- Job: joins the 46 mm outer tube of a telescopic pole to a cam lock that grips the 42 mm tube sliding in it.
- Datum: tube axis at the collar's lower face; y back, z up, in mm.
- Outer tube, carbon with a ply of glass on both faces and resin on the cut ends, bore 44: enters from below to z = 18; bonded, with two 3 mm pins at z = 13, 65° either side of the front.
- Inner tube: its stop parts, 43.75 across, must pass.
- Slit acetal liner, 45.9 outside: z = 19.5 to 36, held by two M3 screws at z = 27, also at 65°.
- Drag screw: M4 at the front, z = 25.
- Cam lock: M4 bolt along x at y = 33.5, z = 28.5, pulling 1 kN with a stroke of 2.2. Its 7 mm hex head must not turn. The cam's shoe presses at x = 11.5, and the lever's toe rests on the same side at z = 2.5 to 7.5.
- Must hold 210 N along the pole, wet.
- 300 a year.

One piece has to be a rigid socket below and a flexible clamp above. The lower 18 mm stays a closed ring, bored 46.2 mm for a glue line of 0.1 mm. A lip of 44.3 mm separates tube and liner and still lets the 43.75 mm stop parts through.

Above the lip, a cross slit 1.5 mm high runs from the back to 2 mm past the axis. It frees two jaws that hinge at the sides. The slit between them is 2.5 mm, and at 1 kN the cam closes it by only 1.4 mm. With 1 kN in the bolt, the grip is 2π x 1,000 x 0.12 = 750 N, over three times the load.

The bolt passes through a spine at the back, 23 mm wide. It runs the full height, because the lever's toe rests near its foot. A slot 0.8 mm deep keeps the hex head from turning. Flats seat the liner's screws, and the drag screw lies in a shallow oval recess.

The collar is milled from 6061 bar, which does not swell when wet, then slit and anodised black. The glass on the tube's faces and the resin on its cut end, which meets the lip, keep the carbon off the aluminium, which would corrode beside it in the wet.

The part in build123d (millimetres):

```python
"""Collar 46."""

from math import acos, hypot, radians, sin, tan
from build123d import *

CLEAR = {2: 2.4, 2.5: 2.9, 3: 3.4, 4: 4.5, 5: 5.5}  # ISO 273 medium
TUBE_D = (46, 42, 38, 34, 30)
TUBE_WALL = (1, 1, 1, 1, 1.5)
TUBE_BORE = [d - 2 * wall for d, wall in zip(TUBE_D, TUBE_WALL)]
COLLAR_H = 36
COLLAR_WALL = 4
COLLAR_SEAT = 18
COLLAR_EDGE = 1.5
GLUE_LINE, COLLAR_LIP, LIP_PLAY, CROSS_SLIT, COLLAR_SLIT = 0.1, 1.5, 0.3, 1.5, 2.5  # the lip lies between tube and liner, and lets the inner tube's stop parts pass
LINER_Z = COLLAR_SEAT + COLLAR_LIP
COLLAR_SCREW_Z, SCREW_FLAT = 27, (6.5, 0.5)  # height and depth of the flat under the screw's head
COLLAR_BOLT_Z, COLLAR_BOLT_OUT, SPINE_X, SPINE_OUT, SPINE_ROOT = 28.5, 6.5, 11.5, 14.5, 4.2
BOLT_HEX, HEAD_SLOT_DEEP = 7, 0.8  # ISO 4017 M4
DRAG_Z, DRAG_OVALS = 25, [(15, 11, 0.7), (10, 5.5, 1.2)]  # length, width and depth
BOND_PIN, BOND_PIN_Z, BOND_PIN_ANGLE = (3, 5), 13, 65
FRONT = Rot(90, 0, 0)
RIGHT = Rot(0, 90, 0)
DOWN = Rot(180, 0, 0)
UNDER = (Align.CENTER, Align.CENTER, Align.MAX)
SIDES = (-1, 1)


def rounded(corners):
    """A face from corners (u, v) or (u, v, radius)."""
    points, ends = [Vector(*c[:2]) for c in corners], []
    for k, corner in enumerate(corners):
        p, r = points[k], corner[2] if len(corner) > 2 else 0
        a, b = (points[k - 1] - p).normalized(), (points[(k + 1) % len(points)] - p).normalized()
        half = acos(a.dot(b)) / 2
        ends.append((p + a * r / tan(half), p + (a + b).normalized() * (r / sin(half) - r), p + b * r / tan(half)) if r else (p,))
    arcs = [Edge.make_three_point_arc(*e) for e in ends if len(e) == 3]
    lines = [Edge.make_line(a[-1], b[0]) for a, b in zip(ends, ends[1:] + ends[:1]) if (a[-1] - b[0]).length > 1e-6]
    face = Face(Wire(arcs + lines))
    return face if face.normal_at().Z > 0 else -face


def frame(u0, u1, v0, v1, r=0, grow=0):
    return rounded([(u, v, r + grow if r else 0) for u, v in ((u0 - grow, v0 - grow), (u1 + grow, v0 - grow), (u1 + grow, v1 + grow), (u0 - grow, v1 + grow))])


def across(y):
    """The sketch plane (x, z) at y; it extrudes toward the front."""
    return Plane.XZ.offset(-y)


def bore(d, depth, point=None):
    """A blind hole down from each current location."""
    Cylinder(d / 2, depth, align=UNDER, mode=Mode.SUBTRACT)
    if point:
        with Locations((0, 0, -depth)):
            Cone(0, d / 2, d / 2 / tan(radians(point / 2)), align=UNDER, mode=Mode.SUBTRACT)


def lead_in(d, size=0.4):
    Cone(d / 2 - 0.1, d / 2 + size, size + 0.1, align=UNDER, mode=Mode.SUBTRACT)


PIN_HOLE = BOND_PIN[0] + 0.1


def collar_pins(d):
    return [Rot(0, 0, s * BOND_PIN_ANGLE) * Pos(0, -d / 2, BOND_PIN_Z) * FRONT for s in SIDES]


def collar_screws(d):
    return [Pos(0, 0, COLLAR_SCREW_Z - BOND_PIN_Z) * place for place in collar_pins(d)]


def collar_r(k):
    return TUBE_D[k] / 2 + COLLAR_WALL


def collar_bores(k):
    """The seat for tube k below and for the liner above, and the lip between them."""
    return TUBE_D[k] + 2 * GLUE_LINE, TUBE_BORE[k] + LIP_PLAY


def collar_outline(k):
    r = collar_r(k)
    with BuildSketch() as outline:
        Circle(r)
        add(frame(-SPINE_X, SPINE_X, 0, r + SPINE_OUT, 2))
        fillet(outline.vertices().filter_by(lambda v: abs(hypot(v.X, v.Y) - r) < 0.01 and v.Y > r / 2), SPINE_ROOT)
    return outline.sketch


def drag_oval(length, width):
    with BuildSketch() as oval:
        with Locations((0, DRAG_Z)):
            SlotOverall(length, width, rotation=90)
    return oval.sketch


def head_slot(k):  # it keeps the bolt's setting
    with BuildSketch(Plane.YZ.offset(-SPINE_X)) as slot:
        with Locations((collar_r(k) + SPINE_OUT, COLLAR_BOLT_Z)):
            SlotCenterToCenter(2 * (SPINE_OUT - COLLAR_BOLT_OUT + 2), BOLT_HEX + 0.2)
    return slot.sketch


JAW_Z, JAW_ROOT = LINER_Z + CROSS_SLIT, -2  # the cross slit frees the jaws behind the root
k = 0

r, (seat, lip) = collar_r(k), collar_bores(k)
with BuildPart() as collar:
    extrude(collar_outline(k), COLLAR_H)
    chamfer(collar.edges().group_by(Axis.Z)[-1], COLLAR_EDGE)
    chamfer(collar.edges().group_by(Axis.Z)[0], 0.6)
    with Locations(DOWN):
        bore(seat, COLLAR_SEAT)
        lead_in(seat, 0.6)
    with Locations((0, 0, COLLAR_H)):
        bore(lip, COLLAR_H)
        bore(seat, COLLAR_H - LINER_Z)
        lead_in(seat)
    extrude(Pos(0, 0, JAW_Z) * frame(-r, r, JAW_ROOT, r + SPINE_OUT), -CROSS_SLIT, mode=Mode.SUBTRACT)
    extrude(Pos(0, 0, JAW_Z) * frame(-COLLAR_SLIT / 2, COLLAR_SLIT / 2, 0, r + SPINE_OUT), COLLAR_H - JAW_Z, mode=Mode.SUBTRACT)
    with Locations(Pos(SPINE_X, r + COLLAR_BOLT_OUT, COLLAR_BOLT_Z) * RIGHT):
        bore(CLEAR[4], 2 * SPINE_X)
    extrude(head_slot(k), HEAD_SLOT_DEEP, both=True, mode=Mode.SUBTRACT)
    for length, width, depth in DRAG_OVALS:
        extrude(across(-r) * drag_oval(length, width), -depth, mode=Mode.SUBTRACT)
    with Locations(Pos(0, -r, DRAG_Z) * FRONT):
        bore(4, r / 2)
    with Locations(*collar_pins(2 * r)):
        bore(PIN_HOLE, r / 2)
    with Locations(*collar_screws(2 * r)):
        Box(r, *SCREW_FLAT, align=UNDER, mode=Mode.SUBTRACT)
        bore(3, r / 2)

result = collar.part
```
